A foam filter pad, 130 x 130 x 10 mm, lies in the square throat of a fume hood. Design the piece that holds it in and lets the user change it.

Datum: the ledge under the pad's edge; distances are forward from it, towards the user.
- The ledge's opening is 127 mm square.
- A rim round the pad ends at 8.5 mm. The pad's edge must be squeezed down to that height to seal.
- Outside the rim, the throat is 140.4 mm square. From 10.4 mm forward the hood flares out at about 45° on every side, starting 142 mm square.
- Four fixed catches, two above and two below, stand 27 mm either side of centre. They are 8 mm wide, their holding faces are at 14.1 mm, and their tips are 69.1 mm from the centre line.

Fitted and removed by hand, without tools, hundreds of times. Air must pass freely. 20,000 a year.

The retainer is a square ABS frame that snaps behind the four catches. It is 139.8 mm wide, 0.3 mm clear of the throat on each side, and each catch laps it by about 0.7 mm. It is 5.5 mm deep, for the 5.6 mm between the rim and the catches' faces.

The rim stops its flat back, so the pad's edge is squeezed to 8.5 mm and no further, however hard the user pushes. Once let go, the foam pushes the frame 0.1 mm forward onto the catches, and the edge stands at 8.6 mm, 0.1 mm short of the squeeze asked for. To make that up, the back needs a step 0.1 mm high inside the rim, from the window out to 129 mm square. The window is 127 mm square, the same as the ledge's opening, so a 1.5 mm band of foam is pinched all round.

Walls are 1.5 mm, thin enough to flex past the catches, with thicker blocks where the catches bear. Four bars, 1.5 mm wide and 34 mm apart, tie the sides together and keep the foam flat while blocking little air.

A three-cornered loop, 30 mm wide, leans forward from the lower edge for a finger. Pulling it frees the lower catches first. Draft on walls and bars lets the frame leave the mould straight.

The model, in CadQuery:

```python
"""Retainer. z runs away from the user and y up; the ledge under the pad lies at z = -21."""

import cadquery as cq

FRAME, FRAME_Z, FRAME_H, FRAME_T, FRAME_WINDOW = 139.8, -35, 5.5, 1.5, 127
BAR_PITCH = 34
CATCH_X = 27
CATCH_W = 8
TAB_W = 30
TAB_L = 10.5


def square(z, width, corner):
    """A rounded square section at height z."""
    section = cq.Sketch().rect(width, width).vertices().fillet(corner)
    return cq.Workplane("XY", origin=(0, 0, z)).placeSketch(section)


def pull_tab():
    """The retainer's three-cornered loop leans forward and down, along the hood's flare."""
    y = FRAME_T - FRAME / 2
    tab = (
        cq.Workplane("YZ", origin=(0, y, FRAME_Z))
        .polyline([(0, 1.8), (-TAB_L, 1.8 - TAB_L), (-TAB_L, -0.4 - TAB_L), (0, -0.4)])
        .close()
        .extrude(TAB_W / 2, both=True)
    )
    loop = (
        cq.Workplane("XY", origin=(0, y, FRAME_Z))
        .polyline([
            (-TAB_W / 2, 0), (-1, -TAB_L), (1, -TAB_L), (TAB_W / 2, 0),
            (TAB_W / 2 - 4, 0), (0, 2.5 - TAB_L), (4 - TAB_W / 2, 0),
        ])
        .close()
        .extrude(2 * TAB_L, both=True)
    )
    return tab.intersect(loop)


retainer = (
    square(FRAME_Z + FRAME_H, FRAME, 3).extrude(-FRAME_H, taper=0.6)
    .cut(square(FRAME_Z + FRAME_H - FRAME_T, FRAME - 2 * FRAME_T - 0.3, 1.5).extrude(-FRAME_H, taper=-1))
    .cut(square(FRAME_Z + FRAME_H, FRAME_WINDOW, 2).extrude(-FRAME_T))
)
bars = (
    cq.Workplane("XY", origin=(0, 0, FRAME_Z + FRAME_H))
    .rarray(BAR_PITCH, BAR_PITCH, 1, 4)
    .rect(FRAME - FRAME_T, FRAME_T)
    .extrude(1.5 - FRAME_H, taper=1)
)
catches = (
    cq.Workplane("XY", origin=(0, 0, FRAME_Z + FRAME_H - FRAME_T))
    .rarray(2 * CATCH_X + 6, FRAME - 4.5, 2, 2)
    .rect(CATCH_W + 4, 2.5)
    .extrude(FRAME_T - FRAME_H, taper=1)
)

result = retainer.union(bars).union(catches).union(pull_tab())
```
